This upright plate closes each end of a shuttle body and carries its lift shafts. The same plate serves both ends, 600 a year. Positions are (y,z) in mm from the vehicle's middle and the rail.

- Welded to the floor at z 15 and between side plates at y ±423. Also welded on: partitions inside, y ±190–200; outside, arms at y ±120 and lugs at (±393,97).
- Shaft bearing housings: 72 spigot, 102 flange outside, four M6 on an 86 circle, at (±252.7,82). Each shaft end carries 3.8 kN downward, 38 mm outside the wall, and at times also 4.7 kN upward, 79 mm outside. A chain adds about 4 kN sideways at one end.
- Drive-shaft joints, 42 diameter, travel from z 39 to 74 at y ±335.
- Three chain tensioners on M10 bolts, adjustable: (-174.6,29–54), (157.5,31–56), (-16.7,97–122).
- The lowered deck has its underside at z 136, flanges at y ±294–298 down to z 116, and rails outside y ±380 down to z 106.
- Cable grommets for 18 mm holes at (±58,62).

The shaft housings decide this plate. Each is loaded with several kilonewtons from outside the wall, and its flange needs a stiff, true face. I use 12 mm S355, laser-cut and welded in. The 72 mm seats are milled in line through the finished frame, with a 104 mm spot face 1 mm deep, so both ends of a shaft line up.

The top edge follows the lowered deck. It stands at z 128, drops to 104 outside y ±377 for the rails, and has 12 mm slots down to z 114 for the panel flanges.

The drive-shaft windows are 46 mm wide, 2 mm clear of the joint on each side. They rise to z 97 and are open at the bottom.

Slots 11 mm wide let the tensioners slide. The upper one runs out through the top edge. One end leaves its tensioner slots empty, which costs less than a second kind of wall.

The model, in CadQuery:

```python
"""End wall, drawn lying flat: x and y here are the brief's y and z, and the top face is the outer one."""

import math
import cadquery as cq

HEIGHT = 140
RISE = 11  # the lane wheels stand this far over the rail in the aisle
STROKE = 35  # of the track change, and of the deck
EDGE = 0.5  # lead-in chamfer
CLEAR = {3: 3.4, 4: 4.5, 5: 5.5, 6: 6.6, 8: 9, 10: 11}
LIFT_CHAIN = dict(pitch=15.875, roller=10.16, plate=14.7, inner=9.65, pin=36.2, teeth=16, tip=88, tooth=9, rows=(0, 16.59))
DRIVE_CHAIN = LIFT_CHAIN | dict(teeth=12, tip=68)  # on the lift reducer
AISLE_WHEEL_D = 100
AISLE_Y, AISLE_Z = 335, AISLE_WHEEL_D / 2 - RISE
PLATE_T = 12
FLOOR_Z = 15
FRAME_TOP = 128
SIDE_Y = 423
GROMMET_HOLE = 18
END_GROMMET_Y = 58
END_GROMMET_Z = 62
YOKE_D = 42
LIFT_Z = 82
LIFT_MOTOR_Z = 72
FRONT_PITCHES, REAR_PITCHES = 8, 24  # in each strand
DRIVE_R, DRIVEN_R = (chain["pitch"] / 2 / math.sin(math.pi / chain["teeth"]) for chain in (DRIVE_CHAIN, LIFT_CHAIN))
FRONT_SPAN = math.sqrt((FRONT_PITCHES * LIFT_CHAIN["pitch"]) ** 2 - (LIFT_Z + DRIVEN_R - LIFT_MOTOR_Z - DRIVE_R) ** 2)  # its loaded strand is taut
REAR_SPAN = 380
LIFT_Y = (FRONT_SPAN + REAR_SPAN) / 2
LIFT_MOTOR_Y = FRONT_SPAN - LIFT_Y
IDLER = (19, 11, 8, 12)  # the ring of a KR19 track roller, on a short stud
IDLER_TRAVEL = (5, 20)
LIFT_CARTRIDGE_D = 72
LIFT_FLANGE_PCD = 86
SPOT_FACE = (104, 1)
DECK_T = 4
PANEL_Y = 298
PANEL_FLANGE = 24
BEAM_Z = 104
RAIL_Y = 400
RAIL_W = 40
SIDES = (-1, 1)


def polar(r, angle):
    return r * math.cos(math.radians(angle)), r * math.sin(math.radians(angle))


def bolt_circle(pcd, x=0, y=0):
    return [(x + u, y + v) for u, v in (polar(pcd / 2, 45 + 90 * k) for k in range(4))]


def pitch_radius(chain):
    return chain["pitch"] / 2 / math.sin(math.pi / chain["teeth"])


def both_halves(points):
    """The right half of an outline, from bottom to top, and its mirror image."""
    return [*points, *((-x, y) for x, y in reversed(points))]


def seated(chain, y, z, first, last):
    """The pins of a lift chain that lie in a sprocket's gaps, counted from the top one toward +y."""
    return [cq.Vector(y, z) + cq.Vector(*polar(pitch_radius(chain), 90 - k * 360 / chain["teeth"])) for k in range(first, last + 1)]


def tensioned(start, end, links, bend):
    """The centre of the roller that presses in a strand at pin number bend."""
    a, b, chord = bend * LIFT_CHAIN["pitch"], (links - bend) * LIFT_CHAIN["pitch"], end - start
    angle = math.atan2(chord.y, chord.x) - math.acos((a * a + chord.Length ** 2 - b * b) / (2 * a * chord.Length))
    knee = start + cq.Vector(*polar(a, math.degrees(angle)))
    out = (start - knee) * (1 / a) + (end - knee) * (1 / b)
    reach = (IDLER[0] + LIFT_CHAIN["plate"]) / 2 / math.sqrt(1 - out.Length ** 2 / 4)
    return knee + out.normalized() * reach


FRONT_WRAPS = seated(LIFT_CHAIN, -LIFT_Y, LIFT_Z, -8, 0), seated(DRIVE_CHAIN, LIFT_MOTOR_Y, LIFT_MOTOR_Z, 0, 6)
REAR_WRAPS = seated(DRIVE_CHAIN, LIFT_MOTOR_Y, LIFT_MOTOR_Z, -6, 0), seated(LIFT_CHAIN, LIFT_Y, LIFT_Z, 0, 8)
IDLER_SPOTS = [
    tensioned(FRONT_WRAPS[1][-1], FRONT_WRAPS[0][0], FRONT_PITCHES, 3),
    tensioned(REAR_WRAPS[0][-1], REAR_WRAPS[1][0], REAR_PITCHES, 7),
    tensioned(REAR_WRAPS[1][-1], REAR_WRAPS[0][0], REAR_PITCHES, 6),
]

window, rail = YOKE_D + 4, RAIL_Y - RAIL_W / 2 - 3
flange_gap = (PANEL_Y + 3, PANEL_Y - DECK_T - 5)
flange_z = HEIGHT - PANEL_FLANGE - 2

wall = (
    cq.Workplane("XY")
    .polyline(both_halves([(SIDE_Y, FLOOR_Z), (SIDE_Y, BEAM_Z), (rail, BEAM_Z), (rail, FRAME_TOP), (flange_gap[0], FRAME_TOP), (flange_gap[0], flange_z), (flange_gap[1], flange_z), (flange_gap[1], FRAME_TOP)]))
    .close()
    .extrude(PLATE_T)
    .faces(">Z")
    .workplane(origin=(0, 0, PLATE_T))
    .pushPoints([(s * END_GROMMET_Y, END_GROMMET_Z) for s in SIDES])
    .hole(GROMMET_HOLE)
    .pushPoints([q for s in SIDES for q in bolt_circle(LIFT_FLANGE_PCD, s * LIFT_Y, LIFT_Z)])
    .hole(6)
    .pushPoints([(s * LIFT_Y, LIFT_Z) for s in SIDES])
    .cboreHole(LIFT_CARTRIDGE_D, SPOT_FACE[0], SPOT_FACE[1])
)

wall = wall.cut(
    cq.Workplane("XY")
    .pushPoints([(s * AISLE_Y, AISLE_Z) for s in SIDES])
    .slot2D(2 * STROKE + window, window, 90)
    .extrude(PLATE_T)
)
for spot in IDLER_SPOTS:
    y, z = spot.x, spot.y
    low, high = (z - IDLER_TRAVEL[0], z + IDLER_TRAVEL[1]) if z < LIFT_Z else (z - IDLER_TRAVEL[1], FRAME_TOP)
    wall = wall.cut(
        cq.Workplane("XY")
        .center(y, (low + high) / 2)
        .slot2D(high - low + CLEAR[10], CLEAR[10], 90)
        .extrude(PLATE_T)
    )

result = (
    wall.edges("%CIRCLE")
    .filter(lambda e: abs(e.radius() - LIFT_CARTRIDGE_D / 2) < 0.001 and abs(e.Center().z - (PLATE_T - SPOT_FACE[1])) < 0.001)
    .chamfer(EDGE)
)
```
